Where a motor's encoder lead comes straight up out of a plastic cover, it needs a piece that anchors it and presses its seal shut. The lead's centre on the cover's flat top is the datum.

The lead is 6 mm thick and carries a crimped hexagonal ferrule, 7.4 mm across flats and 3.5 mm long. Below the ferrule sits a rubber bush, 11.6 x 8.6 mm with 3 mm corners and 5.5 mm long, which stands on the cover. It should be shortened by about a tenth to seal to IP55. Two M2 threaded inserts, 3 mm long, lie flush in the cover at ±11.5 mm across.

The lead may be pulled upward with 60 N, or twisted. The cover's top is 49 mm wide; another outlet begins 6.5 mm forward of the datum. Temperature reaches 95 °C. The piece is threaded on the lead before its plug is fitted. We build 50,000 motors a year, with one each.

The lead's parts stack upward, so the outlet is a block with a stepped hole, moulded in PBT-GF30 from its foot. It is 29 x 12 mm and 10 mm high, which keeps 0.5 mm from the outlet in front.

The bush's seat is 4.9 mm deep: the 5.5 mm rubber is shortened by 0.6 mm, or 11%, and swells against lead and cover. Above it, a hexagon 7.6 mm across flats keeps the ferrule from turning.

A 1.6 mm roof with a 6.4 mm hole takes the pull. The ferrule bears on 47 - 32 = 15 mm² of it, so 60 N gives 4 MPa, and each screw carries 30 N of it.

The screws stand on ears 8.8 mm high; an M2 x 12 reaches 3.2 mm below the foot, through the whole insert. Slots 1.6 mm wide beside the bush core out the thick plastic between it and the screws.

The model, in FreeCAD:

```python
"""Encoder outlet. From the cover up: the bush's seat, the ferrule's pocket, and the roof that takes the lead's pull."""

import math
import FreeCAD as App
import Part
from FreeCAD import Vector

MOULD_DRAFT = 0.5
CLEARANCE = {2: 2.4, 2.5: 2.9, 3: 3.4, 4: 4.5}
SIGNAL_D = 6
EAR_R = 2.8
OUTLET_WALL = 1.8
SIGNAL_FERRULE = (7.4, 5.5, 3.5)
FERRULE_PLAY = 0.2
SIGNAL_OUTLET = (29, 12, 10)
SIGNAL_SCREW = 11.5
SIGNAL_EAR_H = 8.8
SLEEVE = (11.6, 8.6)
SLEEVE_R = 3
SLEEVE_SEAT = 4.9


def lean(height, draft):
    return height * math.tan(math.radians(draft))


def rounded_rectangle(width, length, radius, z):
    """A centred rectangle with round corners, as a wire at height z."""
    x, y = width / 2 - radius, length / 2 - radius
    corners = [(x, y, 0), (-x, y, 90), (-x, -y, 180), (x, -y, 270)]
    arcs = []
    for cx, cy, start in corners:
        points = []
        for angle in (start, start + 45, start + 90):
            a = math.radians(angle)
            points.append(Vector(cx + radius * math.cos(a), cy + radius * math.sin(a), z))
        arcs.append(points)
    edges = []
    for i, points in enumerate(arcs):
        edges.append(Part.Arc(*points).toShape())
        edges.append(Part.LineSegment(points[2], arcs[(i + 1) % 4][0]).toShape())
    return Part.Wire(edges)


def slot(a, b, radius):
    """A slot around the centres a and b, as a wire."""
    along = (b - a).normalize() * radius
    across = Vector(-along.y, along.x, 0)
    return Part.Wire([
        Part.LineSegment(a - across, b - across).toShape(),
        Part.Arc(b - across, b + along, b + across).toShape(),
        Part.LineSegment(b + across, a + across).toShape(),
        Part.Arc(a + across, a - along, a - across).toShape(),
    ])


def hexagon(apothem, z):
    r = apothem / math.cos(math.pi / 6)
    points = [Vector(r * math.cos(i * math.pi / 3), r * math.sin(i * math.pi / 3), z) for i in range(6)]
    return Part.makePolygon(points + points[:1])


def drilled(part, places, d, z0, z1):
    """Holes along Z from z0 to z1."""
    for x, y in places:
        part = part.cut(Part.makeCylinder(d / 2, abs(z1 - z0), Vector(x, y, min(z0, z1))))
    return part


def screw_holes(part, places, d, height):
    """Moulded holes that widen toward z = 0."""
    for x, y in places:
        part = part.cut(Part.makeCone(d / 2 + lean(height, MOULD_DRAFT), d / 2, height, Vector(x, y, 0)))
    return part


def drafted_block(size, height, radius):
    """A rounded block on z = 0 that narrows upward, for the skin and for the pocket in its underside."""
    sections = []
    for z in (0, height):
        inset = lean(z, 2 * MOULD_DRAFT)
        sections.append(rounded_rectangle(size[0] - 2 * inset, size[1] - 2 * inset, radius - inset, z))
    return Part.makeLoft(sections, True, True)


SIGNAL_EARS = [(side * SIGNAL_SCREW, 0) for side in (-1, 1)]


def signal_outlet_skin():
    width, length, height = SIGNAL_OUTLET
    skin = drafted_block((width, length), height, 2)
    skin = skin.makeFillet(0.6, [e for e in skin.Edges if e.CenterOfMass.z > height - 0.01])
    for x, y in SIGNAL_EARS:
        ear = slot(Vector(x, y, SIGNAL_EAR_H), Vector(x + math.copysign(2 * EAR_R, x), y, SIGNAL_EAR_H), EAR_R)
        skin = skin.cut(Part.Face(ear).extrude(Vector(0, 0, height)))
    return skin


height, roof = SIGNAL_OUTLET[2], SLEEVE_SEAT + SIGNAL_FERRULE[2]
outlet = signal_outlet_skin()
outlet = outlet.cut(drafted_block([side + 2 * lean(SLEEVE_SEAT, 2 * MOULD_DRAFT) for side in SLEEVE], SLEEVE_SEAT, SLEEVE_R))

apothem = (SIGNAL_FERRULE[0] + FERRULE_PLAY) / 2
outlet = outlet.cut(Part.makeLoft([
    hexagon(apothem, SLEEVE_SEAT),
    hexagon(apothem - lean(SIGNAL_FERRULE[2], MOULD_DRAFT), roof),
], True, True))
outlet = drilled(outlet, [(0, 0)], SIGNAL_D + 0.4, roof, height)
outlet = screw_holes(outlet, SIGNAL_EARS, CLEARANCE[2], SIGNAL_EAR_H)

# coring beside the bush
core_r = 1.6 / 2
core_h = SIGNAL_EAR_H - OUTLET_WALL
core_y = (SIGNAL_OUTLET[1] - 2 * OUTLET_WALL) / 2 - core_r
for side in (-1, 1):
    x = side * (SLEEVE[0] + 4.6) / 2
    sections = [
        slot(Vector(x, -core_y, z), Vector(x, core_y, z), core_r - lean(z, MOULD_DRAFT))
        for z in (0, core_h)
    ]
    outlet = outlet.cut(Part.makeLoft(sections, True, True))

result = outlet.removeSplitter()
Part.show(result)
```
